Needed: the lower end of a telescoping lander leg, which joins it to the foot's hinge pin. Three a year.

Datum: the axis of the hinge pin, Ø10.

- The pin crosses a fork with a slot 18.4 mm wide, which ends 44 mm from the pin. The fork is flat, with its faces 12.8 mm above and below the pin.
- The leg rises through the slot at 34.7° to the fork's plane when standing, and at up to 48.6° when stroked.
- A foot block lies 16 mm below the pin.
- The leg's tube ends in a Ø32 shoulder with an M10 stud 18 mm long. The stud's first 3 mm have no thread.
- The shoulder must clear the fork at every angle.
- Load: about 700 N of thrust along the leg. Dust, but no water.

The length follows from the Ø32 shoulder, which is too wide for the slot and has to stay above the fork. With the shoulder 48 mm from the pin, its lower corner stands 48 sin 34.7° − 16 cos 34.7° = 14.2 mm over the pin's plane. The fork's face is at 12.8, so 1.4 mm is left. At 45 mm it would touch.

The eye is 18 mm thick for the 18.4 mm slot. Its end has an 11 mm radius, which clears the foot block by 5 mm. The bore is Ø10.1, so the eye turns freely on the dowel.

I mill it from a 6061-T6 block. The M10 thread is 21 mm deep for the 18 mm stud, and its mouth is opened to Ø10.5 over 3.5 mm for the plain part. The tube's shoulder can then seat on the end face, which carries the thrust instead of the thread.

The part in CadQuery (millimetres):

```python
"""Foot eye."""

import cadquery as cq

PITCH = {2: 0.4, 2.5: 0.45, 3: 0.5, 4: 0.7, 5: 0.8, 6: 1, 8: 1.25, 10: 1.5}
LEAD = 0.5  # lead-in chamfer
PIN_D = 10
EYE_T = 18
STUD_D, STUD_L, STUD_RUN_OUT = 10, 18, 3
FOOT_EYE_R = 11
FOOT_EYE_LEN = 48


def blind_tap(body, d, depth):
    """Thread to depth, and the tap drill three pitches further."""
    for dia, deep in [(d, depth), (round(d - PITCH[d], 1), depth + 3 * PITCH[d])]:
        body = body.faces(">Z").workplane(origin=(0, 0, 0)).hole(dia, deep)
    return body


def pin_hole(body, d, play=0.1):
    """For a leg's pin, along y."""
    return (
        body.faces(">Y")
        .workplane(origin=(0, 0, 0))
        .cskHole(d + play, d + play + 2 * LEAD, 90)
    )


part = (
    cq.Workplane("XZ")
    .moveTo(-FOOT_EYE_R, FOOT_EYE_LEN)
    .lineTo(-FOOT_EYE_R, 0)
    .threePointArc((0, -FOOT_EYE_R), (FOOT_EYE_R, 0))
    .lineTo(FOOT_EYE_R, FOOT_EYE_LEN)
    .close()
    .extrude(EYE_T / 2, both=True)
)
part = pin_hole(part, PIN_D)
part = blind_tap(part, STUD_D, STUD_L + 3)
part = (
    part.faces(">Z")
    .workplane(origin=(0, 0, 0))
    .hole(STUD_D + 0.5, STUD_RUN_OUT + 0.5)
)

result = part
```
